Design the left wall of a small tracked robot's hull; we need 200 a year. Sizes are x along the hull and height above ground.

A folded 1.5 mm steel belly butts against its inner face. The belly's outside runs through (-260, 177.2), (-285, 152.2), (-285, 82), (-265, 62), (251, 62), (290, 101) and (290, 177.2). Its top flanges end at x -238 and 252. Between them the wall must take four M5 deck screws, at x -142, -37, 67 and 161, 12 mm in from the outer face.

Through the wall pass 18 mm cross bars at (-160, 76) and (95, 76), and a 43 mm drive spigot at (235, 101) with four M4 screws on a 53 mm circle, at 45° to the x axis. The drive's housing bears on the outer face with a 60 mm flange. Two 12 mm switches sit at (174, 157) and (228, 157), an M4 earth screw at (189, 75).

The deck brings 393 N; the belt pulls the drive forward with about 1 kN, preload included, 50 mm outboard. Outdoor use.

The wall closes the belly's end, so its outline is the belly's outside, with 3.5 mm corners to follow the bends. I cut it from 3 mm S235 by laser, fold it once, weld it in and powder coat the whole hull. The coater masks a 12 mm circle on the inner face round the earth screw's hole, since the screw bonds the hull to the battery's minus and needs bare steel, and plugs the deck nuts' threads.

The deck screws need a horizontal seat, so the top edge folds inward as a 22 mm flange. It runs from x -236 to 250 and stops 2 mm short of the belly's flanges. A 2 mm relief slot at each end lets the fold start cleanly, and the welder fills it. The fold's inner radius is 3 mm, since S235 may crack when it is bent tighter than it is thick. The flange has 6.4 mm holes for M5 clinch nuts, since 3 mm of steel holds fewer than four turns of an M5 thread. The holes end 2.8 mm from the fold, which would pull them oval, so the laser cuts them at 5 mm and they are drilled out after folding.

The bars and the spigot get 0.2 mm on diameter, enough to slide in before welding or bolting. The spigot goes in after coating, and 0.06 to 0.1 mm of powder on the hole's edge would take 0.12 to 0.2 mm of that, so its hole is masked too, as are the switches' holes, which have the same play. The four M4 holes are 4.5 mm. The belt's pull twists the drive with 1 kN × 50 mm = 50 N m, which the housing must spread over the wall round its hole. Its 60 mm flange does not spread it enough for 2 mm of steel. Taken as a round plate held at a radius of 55 mm, where the rear edge lies, a 2 mm wall sees about 215 MPa at the flange's rim with that edge clamped and 290 MPa with it hinged. The welded edge lies between the two, and S235 yields at 235 MPa, so 2 mm has no margin and may yield.

The wall is therefore 3 mm thick, which brings the stress down to 95 to 130 MPa. The extra 1 mm lies on the inside, so I ask the designers of the belly and of the rib under the deck to end them 1 mm sooner on this side, and the drive's designer to make its four M4 screws 2 mm longer.

The part in build123d (millimetres):

```python
"""Left side: x along the hull toward the rear, y the height above ground, the outer face at z = 0 and the hull's inside toward -z."""

from math import atan2, cos, degrees, hypot, radians, sin
from build123d import *

CLEAR = {2: 2.4, 2.5: 2.9, 3: 3.4, 4: 4.5, 5: 5.5, 6: 6.6, 8: 9}
CLINCH = {3: (4.2, 6.3, 1.5), 4: (5.4, 7.9, 2), 5: (6.4, 8.7, 2)}  # shank, body, height
BEND_R = 2  # the belly's bends
FOLD_R = 3  # the wall's own fold, no tighter than its steel is thick
HULL_W, HULL_FRONT, HULL_REAR, HULL_FLOOR = 270, -285, 290, 62
DECK_TOP, DECK_T, SIDE_T, BELLY_T = 180, 2, 3, 1.5  # a side of 2 may yield round the drive
GASKET_T, GASKET_SQUEEZE = 1, 0.2
DECK_UNDER = DECK_TOP - DECK_T
HULL_TOP = DECK_UNDER - GASKET_T + GASKET_SQUEEZE
GLACIS = 25
CHIN, TAIL_BEVEL = 20, 39  # lower bevels
DECK_FRONT = HULL_FRONT + GLACIS
FLANGE_W, REAR_FLANGE_W, RELIEF = 22, 38, 2
HULL_SECTION = [(DECK_FRONT, HULL_TOP), (HULL_FRONT, HULL_TOP - GLACIS), (HULL_FRONT, HULL_FLOOR + CHIN), (HULL_FRONT + CHIN, HULL_FLOOR),
                (HULL_REAR - TAIL_BEVEL, HULL_FLOOR), (HULL_REAR, HULL_FLOOR + TAIL_BEVEL), (HULL_REAR, HULL_TOP)]
DECK_SIDE_Y = 123
SIDE_SCREW_X = (-142, -37, 67, 161)
MEMBER_D = 18  # cross members
TOGGLE_X, TOGGLE_Z = (174, 228), 157
EARTH_AT = (189, 75)  # the screw in the left wall that bonds the hull to the battery's minus
SPROCKET = (235, 101)
SLOT_X = (-160, 95)
SLOT_Z = 76
HOUSING_PCD = 53
SPIGOT_D = 43


def polar(r, angle, about=(0, 0)):
    return about[0] + r * cos(radians(angle)), about[1] + r * sin(radians(angle))


def bearing_to(a, b):
    return degrees(atan2(b[1] - a[1], b[0] - a[0]))


def circle_of(pcd, count=4, start=45):
    return [polar(pcd / 2, start + k * 360 / count) for k in range(count)]


def facing(origin, way, x_dir=None):
    return Plane(origin=origin, x_dir=x_dir, z_dir=way).location


def corners(builder, *points):
    return [v for v in builder.vertices() if any(hypot(v.X - x, v.Y - y) < 1e-3 for x, y in points)]


def bent_strip(path, t):
    """The section of a bent sheet: one face follows the path, and the metal lies to its left."""
    ways = [bearing_to(a, b) for a, b in zip(path, path[1:])]
    turns = [(b - a + 180) % 360 - 180 for a, b in zip(ways, ways[1:])]
    other = [polar(t, ways[0] + 90, path[0]), *(polar(t / cos(radians(turn / 2)), way + turn / 2 + 90, p) for p, way, turn in zip(path[1:], ways, turns)), polar(t, ways[-1] + 90, path[-1])]
    with BuildSketch() as section:
        Polygon(*path, *other[::-1], align=None)
        for near, far, turn in zip(path[1:], other[1:], turns):
            fillet(corners(section, far if turn > 0 else near), FOLD_R)
            fillet(corners(section, near if turn > 0 else far), FOLD_R + t)
    return section.sketch


holes = [(CLEAR[4], EARTH_AT), *((12.2, (x, TOGGLE_Z)) for x in TOGGLE_X)]

start, end = DECK_FRONT + FLANGE_W + RELIEF, HULL_REAR - REAR_FLANGE_W - RELIEF
foot = HULL_TOP - FOLD_R - SIDE_T - 1
with BuildPart() as p:
    with BuildSketch() as wall:
        Polygon(*HULL_SECTION, align=None)
        fillet(wall.vertices(), BEND_R + BELLY_T)
        with Locations((start, foot)):
            Rectangle(end - start, FLANGE_W, align=Align.MIN, mode=Mode.SUBTRACT)
        with Locations((start - RELIEF / 2, HULL_TOP), (end + RELIEF / 2, HULL_TOP)):
            SlotCenterToCenter(2 * (HULL_TOP - foot), RELIEF, rotation=90, mode=Mode.SUBTRACT)
        with Locations([(x, SLOT_Z) for x in SLOT_X]):
            Circle(MEMBER_D / 2 + 0.1, mode=Mode.SUBTRACT)
        with Locations(SPROCKET):
            Circle(SPIGOT_D / 2 + 0.1, mode=Mode.SUBTRACT)
            with Locations(circle_of(HOUSING_PCD)):
                Circle(CLEAR[4] / 2, mode=Mode.SUBTRACT)
        for d, place in holes:
            with Locations(place):
                Circle(d / 2, mode=Mode.SUBTRACT)
    extrude(amount=-SIDE_T)
    extrude(Plane.YZ.offset(start) * bent_strip([(HULL_TOP, -FLANGE_W), (HULL_TOP, 0), (foot, 0)], SIDE_T), amount=end - start, dir=(1, 0, 0))
    with Locations([facing((x, HULL_TOP, DECK_SIDE_Y - HULL_W / 2), (0, 1, 0)) for x in SIDE_SCREW_X]):
        Hole(CLINCH[5][0] / 2, SIDE_T)  # cut at 5 mm, drilled out after folding

result = p.part
```
